- Closes the driven end of a small ball screw slide and carries the screw's bearing housing and the motor's plate.
- Datum: x from the middle, z up from the slide's underside, y outward from the face on the frame.
- Frame: 95 wide, 37 high; M5 threads at x ±39.5, z 6.5 and 23.5; two 3 mm dowels stand 4 proud at x ±31.5, z 6.5.
- Bearing housing: axis x 0, z 24; spigot 26 × 7.5, to be shifted 0.25 each way before tightening; four M3 on a 23 square. A 12 mm screw passes through.
- Motor plate: lies flat on the outer face; four M5 at x ±25, z 8 and 42.
- Dust lid, required as a finger guard: rests at z 50, two M3 64 apart.
- Another slide crosses above z 55.
- Thrust 250 N; the carriage (z 40 to 49) may run against the inner face.
- 400 a year, weld shop.

The bearing spigot sets the thickness. It is 7.5 mm long, so the pilot is 8 deep and the flange seats before the spigot bottoms. An 11 mm plate leaves 3 mm behind it, with a 22 mm opening for the screw. The pilot is 26.5 mm, which gives the 0.25 mm shift each way.

I mill it from 6061 bar. Pilot and dowel holes are cut in one set-up, since together they must keep the nut's axis within reach of the housing's 0.25 mm shift. The dowel holes are reamed to 3.02 for a slip fit.

The motor plate needs a flat face, so the M5 heads of the frame screws sit in counterbores 5.5 deep. Threads for housing and motor plate go right through.

The plate is 50 high: it meets the carriage's deck over its full thickness, carries the lid, and stays 5 mm under the slide that crosses above.

With the lid off, a finger fits between the carriage and this plate, and the drive closes that gap with up to 250 N. So the lid must be on before the slide is run. It shuts the gap from above only: at each side 13 mm stay open between frame and lid, where the carriage runs and no fixed guard fits. A finger can still get in there, so each sloped corner of the plate, right beside the opening, gets a crush warning: a self-adhesive label with the sign ISO 7010 W024, 10 mm wide on a flat of 13.4 × 10.4. It is printed aluminium foil, since weld spatter burns through plastic film.

CAD program (CadQuery, mm):

```python
"""Drive end plate."""

import cadquery as cq

AXIS_Z = 24  # screw and motor axes
BASE_W = 95
END_SCREW_X = 39.5
END_SCREW_Z = (6.5, 23.5)
DOWEL_X = 31.5  # drive end: a plate fits its own end only
DOWEL_SLIP = 3.02
END_T, END_H, END_CORNER = 11, 50, 9.5  # each sloped corner takes a 10 mm crush label, which is not drawn
END_BORE, END_BORE_DEPTH = 9.5, 5.5
LID_PITCH, LID_THREAD = 64, 6  # M3 for the dust lid. With it off, the gap in front of the carriage is open to fingers
PASS_D, PILOT_D, PILOT_DEPTH = 22, 26.5, 8  # the screw's opening
HOUSING_HOLES = 23
PLATE_SCREW_X, PLATE_SCREW_Z = 25, (8, 42)  # M5 for the motor plate
PITCH = {2.3: 0.4, 2.5: 0.45, 3: 0.5, 4: 0.7, 5: 0.8, 6: 1}
CORE = {2.5: 2.05, 3: 2.5, 4: 3.3, 5: 4.2, 6: 5}
CLEAR = {2.3: 2.4, 2.5: 2.9, 3: 3.4, 4: 4.5, 5: 5.5, 6: 6.6}
RUN_OUT, POINT = 3, 0.3  # pitches drilled past a thread; a drill's point, in diameters
EDGE = 0.3
LEAD_IN = 0.5


def four(across, along, u=0, v=0):
    """The corners of a rectangular hole pattern about (u, v)."""
    return [(u + i * across / 2, v + j * along / 2) for i, j in ((-1, -1), (1, -1), (1, 1), (-1, 1))]


END_POINTS = [(side * END_SCREW_X, z) for side in (-1, 1) for z in END_SCREW_Z]
DOWEL_POINTS = [(side * DOWEL_X, END_SCREW_Z[0]) for side in (-1, 1)]
PLATE_POINTS = [(side * PLATE_SCREW_X, z) for side in (-1, 1) for z in PLATE_SCREW_Z]
HOUSING_POINTS = four(HOUSING_HOLES, HOUSING_HOLES, v=AXIS_Z)
LID_XS = (-LID_PITCH / 2, LID_PITCH / 2)


def tapped_hole(d, depth):
    """The cutter for a blind metric tapped hole with a chamfered mouth; the core is drilled deeper."""
    drilled = depth + RUN_OUT * PITCH[d]
    outline = [
        (0, 0),
        (d / 2 + EDGE, 0),
        (d / 2, -EDGE),
        (d / 2, -depth),
        (CORE[d] / 2, -depth),
        (CORE[d] / 2, -drilled),
        (0, -drilled - POINT * CORE[d]),
    ]
    return cq.Workplane("XZ").polyline(outline).close().revolve(360, (0, 0, 0), (0, 1, 0))


END_OUTLINE = [(-BASE_W / 2, 0), (BASE_W / 2, 0), (BASE_W / 2, END_H - END_CORNER), (BASE_W / 2 - END_CORNER, END_H),
               (END_CORNER - BASE_W / 2, END_H), (-BASE_W / 2, END_H - END_CORNER)]

# The inner face is y = 0. The outer face is seen from the drive, so its x is reversed; the hole patterns are symmetric
inner = cq.Workplane("XZ")
outer = cq.Workplane(cq.Plane(origin=(0, END_T, 0), xDir=(-1, 0, 0), normal=(0, 1, 0)))

plate = (
    cq.Workplane("XZ")
    .polyline(END_OUTLINE)
    .close()
    .extrude(-END_T)
    .faces("|Y")
    .edges()
    .chamfer(EDGE)
)

for x in LID_XS:
    plate = plate.cut(tapped_hole(3, LID_THREAD).translate((x, END_T / 2, END_H)))

# dowels
plate = (
    plate.copyWorkplane(inner)
    .pushPoints(DOWEL_POINTS)
    .cskHole(DOWEL_SLIP, DOWEL_SLIP + 2 * EDGE, 90)
)

# end screws, the screw's opening, and the threads for the housing and the motor plate
plate = (
    plate.copyWorkplane(outer)
    .pushPoints(END_POINTS)
    .cboreHole(CLEAR[5], END_BORE, END_BORE_DEPTH)
    .pushPoints([(0, AXIS_Z)])
    .cskHole(PILOT_D, PILOT_D + 2 * LEAD_IN, 90, depth=PILOT_DEPTH)
    .pushPoints([(0, AXIS_Z)])
    .hole(PASS_D)
    .pushPoints(HOUSING_POINTS)
    .cskHole(3, 3 + 2 * EDGE, 90)
    .pushPoints(PLATE_POINTS)
    .cskHole(5, 5 + 2 * EDGE, 90)
)

result = plate
```
